This cover closes the left drive wheel's well in a robot vacuum and forms the upper half of its suspension bearings. Its plastic must be V-0. Quantity: 60,000 a year.

Datum: floor under the body's centre; x forward, y left, z up.

- Chassis edge: z = 32.5. Screws 2.6 at (67, 100), (−34.5, 84), (10, 71); pegs 2.4 at (67, 93), (−34.5, 91).
- Arm: pivots at x = 44, z = 32.5 on journals of 28.2 from y = 75.5 to 78.3 and of 7 from y = 106.3 to 109.7; drops 26°. Its case, y 86 to 106, has radius 19.2 round the axle at x = −6 and must stop against you when up.
- Tyre: 65 × 17, y 108 to 125.
- Horn on the arm: 8 × 3.5, y 86 to 89.5, 30 above the pivot. Its 7 mm spring pulls 10.7 N at z = 62.5 and needs an anchor at x = −27.5. A 2.6 × 8 screw with a 9 mm washer, driven into the anchor's top, keeps the hook on.
- A post above (−6, 98.5) can press down with 50 N.
- A switch lead leaves inward at x = 23.

The shape follows two rooms: a low tunnel for the arm and an arch for the wheel, with no wall between them. Moulding makes both in one 2 mm shell. PC-ABS V0 meets the fire demand and creeps less than plain ABS under a spring that never lets go.

The tunnel's ceiling is at z = 51.7, exactly 19.2 above the axle. The raised gear case rests there, and the 50 N passes straight through the roof into it. The arch's top clears the tyre by 1.8 mm.

Half-round seats of 28.6 and 7.4 leave the journals 0.4 mm of play. The peg holes line them up with the chassis's halves.

The spring hooks behind a 5 mm post. It bends with 10.7 N × 8.8 mm = 94 N mm, at most 8 MPa. A rib braces it and falls away toward the horn's slot, because the spring dips 3 mm as the wheel drops. A notch in the inner wall lets the lead out.

CAD program (CadQuery, mm):

```python
"""Left wheel housing."""

import math
import cadquery as cq

WALL = 2
DRAFT = 1
LIGHT_DRAFT = 0.6  # ribs, bosses and deep pockets
PILOT = {1.7: 1.4, 2.2: 1.8, 2.6: 2.15, 2.9: 2.4}  # holes for thread-forming screws
CLEAR = {2.2: 2.5, 2.6: 2.9, 2.9: 3.2}
WHEEL_R = 32.5
PIVOT_X, MODULE_Y = 44, 86
DROP = 26  # degrees
CASE_R = (15, 19.2)
JOURNAL_D, TRUNNION_D = 28.2, 7
HORN_L, HORN_W, HORN_T = 30, 8, 3.5
ARM_BAY, WHEEL_BAY = (-27.5, 60, 78, 107.1), (-41, 34, 107, 126.5)  # x0, x1, y0, y1 inside the housing
ROOF_Z, ARCH_Z = WHEEL_R + CASE_R[1], 66.8
HOUSING_SCREWS = [(67, 100), (-34.5, 84), (10, 71)]
HOUSING_PEGS, HOUSING_PEG_D = [(67, 93), (-34.5, 91)], 2.4  # they line up the two halves of the pivot's bearings
HOUSING_EARS = [(57, 70.5, 89.5, 103.5), (-38, -24, 80.5, 94.5), (6.5, 17, 67.5, 82)]  # x0, x1, y0, y1
SPRING_POST_X = -25
SPRING_POST_D = 5
SPRING_D = 7
SPRING_Y, SPRING_Z = MODULE_Y + HORN_T / 2, WHEEL_R + HORN_L
SPRING_POST_TOP = SPRING_Z + SPRING_D / 2 + 0.5
BRACE_Z = (SPRING_Z - SPRING_D / 2 - 0.8, ROOF_Z + WALL + 0.5)  # top of the post's brace, at the post and at the horn's slot


def tan(degrees):
    return math.tan(math.radians(degrees))


def block(x0, x1, y0, y1, z0, z1, draft=0):
    """A rectangular block from z0 up to z1; the draft narrows it on the way."""
    base = cq.Workplane("XY", origin=((x0 + x1) / 2, (y0 + y1) / 2, z0)).rect(x1 - x0, y1 - y0)
    return base.extrude(z1 - z0, taper=draft) if draft else base.extrude(z1 - z0)


def bay_block(bay, grow, top):
    x0, x1, y0, y1 = bay
    return block(x0 - grow, x1 + grow, y0 - grow, y1 + grow, WHEEL_R, top + grow, LIGHT_DRAFT)


def housing_body(grow):
    """The wheel housing's outside (grow = WALL) or the room in it (grow = 0), for the left side."""
    arch = bay_block(WHEEL_BAY, grow, ARCH_Z).faces(">Z").edges("|Y").fillet(27 + grow)
    tunnel = bay_block(ARM_BAY, grow, ROOF_Z)
    link = arch.translate((0, -1, 0)).intersect(tunnel.translate((0, 1, 0)))
    return arch.union(tunnel).union(link)  # no wall between the two


roof = ROOF_Z + WALL
end = PIVOT_X - HORN_W / 2 / math.cos(math.radians(DROP)) - (roof - WHEEL_R) * tan(DROP) - 0.8

housing = housing_body(WALL)
for ear in HOUSING_EARS:
    housing = housing.union(block(*ear, WHEEL_R, WHEEL_R + WALL).edges("|Z").fillet(3))
housing = housing.cut(housing_body(0))

# The bearing holes of the suspension arm; chassis and wheel housing each have half of them.
journal_seat = (
    cq.Workplane("XZ", origin=(PIVOT_X, ARM_BAY[2] + 1, WHEEL_R))
    .circle((JOURNAL_D + 0.4) / 2)
    .extrude(4)
)
trunnion_seat = (
    cq.Workplane("XZ", origin=(PIVOT_X, ARM_BAY[3] + 3, WHEEL_R))
    .circle((TRUNNION_D + 0.4) / 2)
    .extrude(4)
)
housing = housing.cut(journal_seat).cut(trunnion_seat)

post_h = SPRING_POST_TOP - roof
post_foot = cq.Vector(SPRING_POST_X, SPRING_Y, roof)
post = cq.Solid.makeCone(
    SPRING_POST_D / 2 + post_h * tan(DRAFT), SPRING_POST_D / 2, post_h, post_foot, cq.Vector(0, 0, 1)
)
housing = housing.union(cq.Workplane(obj=post))

# braces the post, and falls away under the spring, which dips with the horn
brace_side = (
    cq.Workplane("XZ", origin=(0, ARM_BAY[3], 0))
    .polyline([(SPRING_POST_X, roof), (end, roof), (end, BRACE_Z[1]), (SPRING_POST_X, BRACE_Z[0])])
    .close()
    .extrude(ARM_BAY[3] - ARM_BAY[2])
)
brace = block(
    SPRING_POST_X + 1.6, end - 2, SPRING_Y - 0.9, SPRING_Y + 0.9, roof, BRACE_Z[0], DRAFT
).intersect(brace_side)
housing = housing.union(brace)

# cored hole for a thread-forming screw that enters at the post's top
pilot = cq.Solid.makeCone(
    PILOT[2.6] / 2 - post_h * tan(LIGHT_DRAFT), PILOT[2.6] / 2, post_h, post_foot, cq.Vector(0, 0, 1)
)
housing = housing.cut(cq.Workplane(obj=pilot))

# the horn's slot
housing = housing.cut(
    block(end, PIVOT_X + HORN_W / 2 + 0.6, MODULE_Y - 0.8, MODULE_Y + HORN_T + 0.8, ROOF_Z, roof)
)

ear_plane = cq.Workplane("XY", origin=(0, 0, WHEEL_R))
housing = housing.cut(ear_plane.pushPoints(HOUSING_SCREWS).circle(CLEAR[2.6] / 2).extrude(WALL))
housing = housing.cut(ear_plane.pushPoints(HOUSING_PEGS).circle((HOUSING_PEG_D + 0.2) / 2).extrude(WALL))

# In the wheel housing's inner wall, for the drop switch's lead.
lead_notch = (
    cq.Workplane("XZ", origin=(0, ARM_BAY[2] + 1, 0))
    .polyline([(20, WHEEL_R - 1), (26, WHEEL_R - 1), (25.7, WHEEL_R + 9), (20.3, WHEEL_R + 9)])
    .close()
    .extrude(4)
    .faces(">Z")
    .edges("|Y")
    .fillet(2)
)
housing = housing.cut(lead_notch)

result = housing
```
